A pump shaft runs in a bush at every stage. This part carries the bush in the middle of a fixed sheet cone, under water.

Heights count from the cone's underside:
- The cone is 1.5 mm thick and has a hole of 60.1 mm. Your part is put in from below.
- The bush is 20 mm high, and its lower end sits at −1. Most are PTFE, 53.08 mm across; one in each pump is carbide, 53.04 mm across. Both are pressed in.
- A turning sleeve, 45 mm across, must pass through from below.
- The next impeller's hub starts at +57, and a nut below reaches −25.

The bush guides the shaft sideways. Water may also push it up or down, at most with one stage's 2.3 bar on its ring area of 1,400 mm², which is 320 N. PTFE creeps, so don't count on the press fit alone.

Clean water to 80 °C, partly chlorinated. Six per pump, 9,000 a year.

The bush must stay put even when PTFE has crept and the press fit is gone. So it is held at both ends. Below, a lip 3 mm thick reaches 2.5 mm under it and leaves a 48 mm opening, 1.5 mm clear of the turning sleeve all round. Above, a thin rim is rolled 1 mm inward over its edge once it is in. Neither end then relies on friction against the 320 N.

The seat is 53 mm in bore, which gives the PTFE bush 0.08 mm interference on diameter and the carbide one 0.04 mm. One holder takes both.

Outside, a 60 mm collar centres the part in the cone's hole. A flange, 66 mm across and 4 mm thick, bears against the cone from below and sets the height; there it is welded.

All of this is round, so it is turned from hollow bar, with seat and collar in one chucking to keep them concentric. 316 stands the chlorinated water, and is soft enough to roll.

The part in FreeCAD (millimetres):

```python
"""Bush holder. z = 0 is the flange's face under the guide cone."""

import FreeCAD as App
import Part
from FreeCAD import Vector

HOLDER_R = 30
HOLDER_FLANGE = (33, 4)
HOLDER_FLOOR = 3
ROLLED_RIM = (1, 2)
BUSH_R = 26.5
BUSH_H = 20


def turned(*points):
    corners = [Vector(r, 0, z) for r, z in points]
    profile = Part.Face(Part.makePolygon(corners + corners[:1]))
    return profile.revolve(Vector(0, 0, 0), Vector(0, 0, 1), 360)


rolled = True

(flange, under), (lip, high) = HOLDER_FLANGE, ROLLED_RIM
floor = HOLDER_FLOOR - under
top, lean = floor + BUSH_H, lip * rolled
holder = turned((BUSH_R - 2.5, -under), (flange, -under), (flange, 0), (HOLDER_R, 0), (HOLDER_R, top - 1), (HOLDER_R - 1, top), (BUSH_R + lip, top),
                (BUSH_R + lip - lean, top + high), (BUSH_R + 0.3 - lean, top + high), (BUSH_R - lean, top + high - 0.8), (BUSH_R, top), (BUSH_R, floor),
                (BUSH_R - 2.5, floor))

result = holder
Part.show(result)
```
